The base of a floor-standing dough mixer carries bowl, column and the bowl's drive. Measure from the bowl's axis, y rearward. A 78 mm spindle housing drops through the deck at 0 (four M8 on 100 mm); a 62 mm bearing barrel comes up at y 261 (four M6 on 78 mm, both sets at 45°). A column 310 mm wide is welded on top from y 223 to 498. The drive hangs 122 mm below the deck's top, and its 183 mm sprocket goes in from below. Four M8 feet, 45 mm square, at (±131, −70) and (±131, 461). Bottom cover 250 mm wide, M4 at x ±112, y −20, 195, 410. Electrics: M4 at (−120, 392), (−120, 478), (−115, 315), (−115, 355); M5 at (−75, 320), (−50, 320), (−25, 320). Dough pushes the bowl sideways with 650 N, 109 mm above the deck. 2,000 a year.

One sheet can be deck, sides and foot rails at once, so the base is a channel of 4 mm mild steel with turned-in lips. It is laser cut, folded four times with a 4 mm inside radius, and powder coated after welding.

- Width 330 mm leaves 10 mm on each side of the column: 2 mm flat, then the bend with its 8 mm outside radius. A 3 mm fillet weld fits there, as the bend has dropped less than 0.1 mm at the weld's toe.
- Height 140 mm leaves 18 mm under the hanging drive.
- The lips are 60 mm wide. They carry the whole of each 45 mm foot and the cover's screws, and the 210 mm opening between them lets the 183 mm sprocket in.
- It runs from y −103 to 494, which leaves 4 mm at the back for a welded end plate flush with the column.

The two large holes are 78.3 and 62.3 mm, 0.3 mm over the pieces that they locate. Screws that pass through have clearance holes of 9 and 6.6 mm; the cover and the electrics get M4 and M5 threads.

The part in OpenSCAD (millimetres):

```openscad
// Base.

$fn = 96;

CLEAR_M6 = 6.6;
CLEAR_M8 = 9;
FOOT_X = 131;
BASE_W = 330;
BASE_H = 140;
BASE_FRONT = -107;
BASE_T = 4;
BASE_LIP = 60;
REAR = 498;
FEET = [for (y = [BASE_FRONT + 37, REAR - 37], x = [-FOOT_X, FOOT_X]) [x, y]];
BOTTOM_SCREWS = [for (y = [-20, 195, 410], x = [-112, 112]) [x, y]];
HOUSING_D = 78;
HOUSING_PCD = 100;
TRANSFER_Y = 261;
CUP_D = 62;
CUP_PCD = 78;
CONTACTOR_AT = [-120, 435];
TERMINALS_AT = [-115, 335];
EARTH_STUDS = [[-75, 320], [-50, 320], [-25, 320]];  // one each for the cord, the panel and the motor
CONTACTOR_HOLES = [-43, 43];
TERMINAL_HOLES = [-20, 20];

function circle_of(pcd, count, start = 45, at = [0, 0]) =
    [for (k = [0 : count - 1]) at + pcd / 2 * [cos(start + 360 * k / count), sin(start + 360 * k / count)]];

// Holes square to the wall at height z, and through it.
module holes(z, diameter, points) {
    for (p = points)
        translate([p[0], p[1], z])
            cylinder(d = diameter, h = 30, center = true);
}

module rounded_rect(size, r) {
    offset(r = r)
        offset(delta = -r)
            square(size, center = true);
}

BASE_L = REAR - BASE_FRONT - 2 * BASE_T;
CONTACTOR_SCREWS = [for (y = CONTACTOR_HOLES) CONTACTOR_AT + [0, y]];
TERMINAL_SCREWS = [for (y = TERMINAL_HOLES) TERMINALS_AT + [0, y]];
CUP_SCREWS = circle_of(CUP_PCD, 4, at = [0, TRANSFER_Y]);
SEAT_PLAY = 0.3;  // of a housing in its laser-cut hole

module inside() {
    rounded_rect([BASE_W - 2 * BASE_T, BASE_H - 2 * BASE_T], BASE_T);
}

module opening() {
    translate([0, -BASE_H / 2])
        square([BASE_W - 2 * BASE_LIP, 4 * BASE_T], center = true);
}

difference() {
    translate([0, (BASE_FRONT + REAR) / 2, BASE_H / 2])
        rotate([90, 0, 0])
            linear_extrude(height = BASE_L, center = true)
                difference() {
                    rounded_rect([BASE_W, BASE_H], 2 * BASE_T);
                    inside();
                    opening();
                }
    holes(BASE_H, HOUSING_D + SEAT_PLAY, [[0, 0]]);
    holes(BASE_H, CLEAR_M8, circle_of(HOUSING_PCD, 4));
    holes(BASE_H, CUP_D + SEAT_PLAY, [[0, TRANSFER_Y]]);
    holes(BASE_H, CLEAR_M6, CUP_SCREWS);
    holes(BASE_H, 4, concat(CONTACTOR_SCREWS, TERMINAL_SCREWS));
    holes(BASE_H, 5, EARTH_STUDS);
    holes(0, CLEAR_M8, FEET);
    holes(0, 4, BOTTOM_SCREWS);
}
```
